A double monochromator needs its slits in one piece, so that they keep their distance. The part lies against the inside of the case's front wall, between two cheeks 60.2 mm apart, with 84 mm of height above the bench. From the cheeks' midline, light passes at x -16 and 20 mm. At 21 mm above the bench both places must limit the band to 10 nm or less; the gratings spread 8.2 nm over each millimetre. At 54 mm the beam must pass uncut, and there it is up to 9.4 mm wide and 14.4 mm high. Beams arrive up to 21 degrees off square. Needed: 800 a year.

The band sets the slit: 1 mm x 8.2 nm/mm is 8 nm, inside the limit and with more light than a narrower slit. Both lower slits are 1 mm wide and 5 mm high.

Thickness matters because of the slanting beam. In 0.3 mm stainless sheet the edge shades 0.3 x tan 21° = 0.12 mm of the slit; 1.5 mm sheet would shade more than half of it. Stainless 304 this thin stays flat against the wall and is laser-cut, slits and outline in one run, so their places agree.

The upper windows are 12 x 15 mm and clear the beam. At 60 mm wide the plate has 0.1 mm of play to each cheek, and it starts 1 mm above the bench, so the case closes without touching it.

The model, in OpenSCAD:

```openscad
// Slit plate, drawn lying flat: x runs from the cheeks' midline, y is the height above the bench, and the top face goes against the wall.

$fn = 96;

SLIT_T = 0.3;
SLITS_Z = [21, 54];
GRATING_X = -16;
MID_SLIT_X = 20;
SLIT_PLATE_W = 60;
eps = 0.01;

module rect(x0, x1, y0, y1, r = 0) {
    translate([x0, y0])
        offset(r = r)
            offset(delta = -r)
                square([x1 - x0, y1 - y0]);
}

difference() {
    linear_extrude(SLIT_T)
        rect(-SLIT_PLATE_W / 2, SLIT_PLATE_W / 2, 1, 66, 2);

    for (x = [GRATING_X, MID_SLIT_X]) {
        translate([x, SLITS_Z[0], SLIT_T / 2])
            cube([1, 5, SLIT_T + 2 * eps], center = true);  // a fixed band of 8 nm, without slit wheels
        translate([x, SLITS_Z[1], SLIT_T / 2])
            cube([12, 15, SLIT_T + 2 * eps], center = true);
    }
}
```
